Between a shaft O-ring and a small ball bearing something must take the O-ring's push, or the rubber would bear on the bearing's thin shield and turning inner ring.
- Housing bore: 10.2. Shaft collar through it: 7, turning.
- The bore is 2.5 deep in front of the bearing. The O-ring, 1.8 in cord, needs 2 of that.
- Bearing face: fixed outer ring from 9 to 10 across, with the shield set back 0.15 inside it. The inner ring, 7 across, turns.
- Push: up to 1.05 MPa on the O-ring, about 45 N.
- Greased, with air that may be damp.
- Laid in loose by hand; both faces will meet rubber or bearing.
- 10,000 a year, two in each actuator.

A flat washer does the job, and at this number a compound die pierces and blanks it in one stroke. Stainless 304 stands damp air without plating.

The thickness is 0.5 mm, all that the O-ring leaves. The ring rests on the bearing's outer ring and overhangs inward. With 45 N about 0.45 mm inside its support, it bends to roughly 50 MPa, so 0.5 mm is enough.

The outside is 10.1 mm, which drops into the 10.2 bore and leaves a gap of only 0.05 mm a side for the rubber. The 7.2 mm hole clears the turning collar and the bearing's inner ring by 0.1 mm. Tumbling takes off the burr that would cut the O-ring.

CAD program (build123d, mm):

```python
"""Back-up ring."""

from build123d import *

BACKUP_D, BACKUP_BORE, BACKUP_T = 10.1, 7.2, 0.5
bore = BACKUP_BORE
d = BACKUP_D
thickness = BACKUP_T

with BuildPart() as ring:
    with BuildSketch():
        Circle(d / 2)
        Circle(bore / 2, mode=Mode.SUBTRACT)
    extrude(amount=thickness)

result = ring.part
```
